Please design the shelf that carries the electronics in a spraying drone's front pod. One per drone, 2,000 a year.

The datum is the middle of the frame member's top face, which is 66 mm long in x (forward) and runs across in y. The shelf lies on that face; M4 threads are at x ±26.5, y ±68.

It carries:
- a flight controller of 300 g on a foam pad of 76 × 100 mm, centred at x -12
- a 70 g radio with M3 threads at x 58, y ±30
- two whip antennas with M6 necks at x 58, y ±50, hanging below
- two satellite antennas, 35 g and 104 mm tall, with M4 threads underneath at x -56, y ±140

Keep clear of the cable openings, 32 mm wide at x 0, y ±124, of the cover's screw wells, 16 mm wide at x ±26.5, y ±94, and of the frame's side beams, whose inner faces stand at y ±150 behind the member. The pod keeps off direct spray. The rotors turn at about 1,970 rpm in an empty hover, 2,860 rpm in a full one and 3,840 rpm at full thrust.

Half a kilogram of equipment on a flat face needs only a flat plate. It is laser-cut from 5 mm 5052 sheet with no bends, so there is no tool to pay for. It weighs 333 g.

The outline follows the things to avoid. The main part stops at y ±78, 8 mm short of the screw wells. Behind the member, two arms 23 mm wide run out to y ±148 for the satellite antennas, and so pass both the wells and the cable openings. At the front the plate reaches x 80, beyond the member, so the radio's screws can be driven from below and the whips hang free.

The holes are plain clearance: 4.5 mm for M4, 3.4 mm for M3 and 6.5 mm for the whips. The narrow arms are the springy part, and they set the sheet's thickness. Each bends over 62 mm. In 1.9 mm sheet, which would save 206 g, EI/L would be only 14.8 N m/rad, and 35 g spread over a 104 mm mast has 1.26 × 10⁻⁴ kg m² about its foot. So the mast would rock at 55 Hz at most, and at about 35 to 48 Hz once the arm's sag and the give at its root are counted. The rotors turn at 33 to 64 Hz, so they would shake the antennas in resonance.

The sheet is therefore 5 mm thick. The frequency grows with the thickness to the power of 1.5, so it is 4.3 times as high, about 149 to 205 Hz. That also clears twice the rotor speed, 66 to 128 Hz, which 4 mm sheet, at 107 to 147 Hz, would not. The M4 screws are 12 mm long and the M3 screws 10 mm, and the whips' necks, 9 mm long, take thin M6 nuts, 3.2 mm high, with threadlocker. These frequencies take the antenna's weight as even along its mast, and a heavy head would lower them. So the arms should still be checked for vibration, with the real antennas on them, at rotor speed, and at twice that speed, because each rotor has two blades.

The part in build123d (millimetres):

```python
"""Avionics tray."""

import math
from build123d import *

TRUSS_X = -43
CROSS_X = 368
PORT_X = 26.5
SHELF_Y = 68
CONE_X = 269
CONE_Y = 140
CUT = Mode.SUBTRACT


def outline(*corners):
    """A sketch through (x, y) corners; a third number rounds that corner."""
    face = Face(Wire.make_polygon([c[:2] for c in corners]))
    if face.normal_at().Z < 0:
        face = Face(Wire.make_polygon([c[:2] for c in corners[::-1]]))
    for corner in corners:
        if corner[2:] and corner[2]:
            face = face.fillet_2d(corner[2], [face.vertices().sort_by_distance(corner[:2])[0]])
    return face


def disc(d, x=0, y=0):
    return Face(Wire.make_circle(d / 2, Plane((x, y, 0))))


def pad(sketch, z0, z1, draft=0, on=Plane.XY, mode=Mode.ADD):
    """Extrudes from z0 to z1, narrowing by the draft as it leaves z0."""
    way = on.z_dir * math.copysign(1, z1 - z0)
    faces = [on.offset(z0) * f.face() for f in (sketch if isinstance(sketch, list) else [sketch])]
    return extrude([-f if draft and f.normal_at().dot(way) > 0 else f for f in faces], amount=abs(z1 - z0), dir=way, taper=draft, mode=mode)


SHELF_SCREWS = [(x, y) for x in (-PORT_X, PORT_X) for y in (-SHELF_Y, SHELF_Y)]
# So thick that the antennas' masts rock faster than the rotors' blades pass
TRAY_T, MAST_X, RADIO_X, RADIO_SCREW, WHIP_Y = 5, CONE_X - TRUSS_X - CROSS_X, 58, 30, 50
TRAY_OUTLINE = outline(*(lambda half: half + [(x, -y, r) for x, y, r in half[::-1]])([(80, 50, 6), (40, 78, 6), (MAST_X + 12, 78, 5),
        (MAST_X + 12, CONE_Y + 8, 6), (MAST_X - 11, CONE_Y + 8, 6)]))
TRAY_HOLES = [*((4.5, x, y) for x, y in SHELF_SCREWS), *((4.5, MAST_X, y) for y in (-CONE_Y, CONE_Y)), *((3.4, RADIO_X, y)
        for y in (-RADIO_SCREW, RADIO_SCREW)), *((6.5, RADIO_X, y) for y in (-WHIP_Y, WHIP_Y))]

with BuildPart() as tray:
    pad(TRAY_OUTLINE, 0, TRAY_T)
    pad([disc(*hole) for hole in TRAY_HOLES], 0, TRAY_T, mode=CUT)

result = tray.part
```
